The battery of a small unmanned helicopter is changed from below. This part closes the battery's opening in the belly and carries the battery on it, so both come down together.

Origin: the battery's centre, on the belly's underside; x across, y forward.
- Battery: 150 × 66 × 86 high, 2.4 kg, long side across.
- Opening: 198 across, from y −46 to +46. A service opening 168 across joins it behind and stays open.
- Belly: four M5 threads at x ±108, y ±30.
- A strap over the battery is held by two M5 screws from above at x ±88, y 0.
- A cross beam begins at y +55.5.
- Landings double the weight. Dust and spray reach it from below.

Yearly number: 250.

The battery needs a floor and a strap needs two threads; a flat plate gives both. I cut it by laser from 2.5 mm 5052-H32, which resists spray and needs no tool.

The plate is 232 × 100 with 8 mm corners. It reaches y −48 and +52, so it covers the battery's opening and stops 3.5 mm short of the beam. Four 5.5 mm holes take the screws into the belly.

A doubled battery weight is 47 N. Taken as one load between screws 216 apart, it bends the plate with 47 × 216 / 4 = 2,540 N mm, or 24 MPa, and about 1 mm of sag. Ribs or folds aren't needed.

Sheet this thin holds too little thread for M5. The two 6.4 mm holes at x ±88 take clinch nuts, pressed in from below so that the strap's screws pull them tighter.

The model, in CadQuery:

```python
"""Battery hatch. The brief's origin, the battery's centre on the belly's underside, is at (0, 72, 288) here; the plate lies just under it."""

import cadquery as cq


def grid(us, vs):
    return [(u, v) for u in us for v in vs]


def both(size):
    return -size, size


CLEAR = {3: 3.4, 4: 4.5, 5: 5.5, 6: 6.6, 8: 9, 10: 11}
CLINCH_HOLE = 6.4
SHEET = 2.5
KEEL_Z = 288
BATTERY_AT = (0, 72)
HATCH_SCREWS = grid(both(108), (42, 102))
BATTERY_SCREWS = grid(both(88), BATTERY_AT[1:])

hatch = (
    cq.Workplane("XY", origin=(0, 0, KEEL_Z - SHEET))
    .center(0, BATTERY_AT[1] + 2)
    .rect(2 * 116, 48 + 52)
    .extrude(SHEET)
    .edges("|Z")
    .fillet(8)
)
holes = (
    cq.Workplane("XY", origin=(0, 0, KEEL_Z - SHEET))
    .pushPoints(HATCH_SCREWS)
    .circle(CLEAR[5] / 2)
    .extrude(SHEET)
    .pushPoints(BATTERY_SCREWS)
    .circle(CLINCH_HOLE / 2)
    .extrude(SHEET)
)

result = hatch.cut(holes)
```
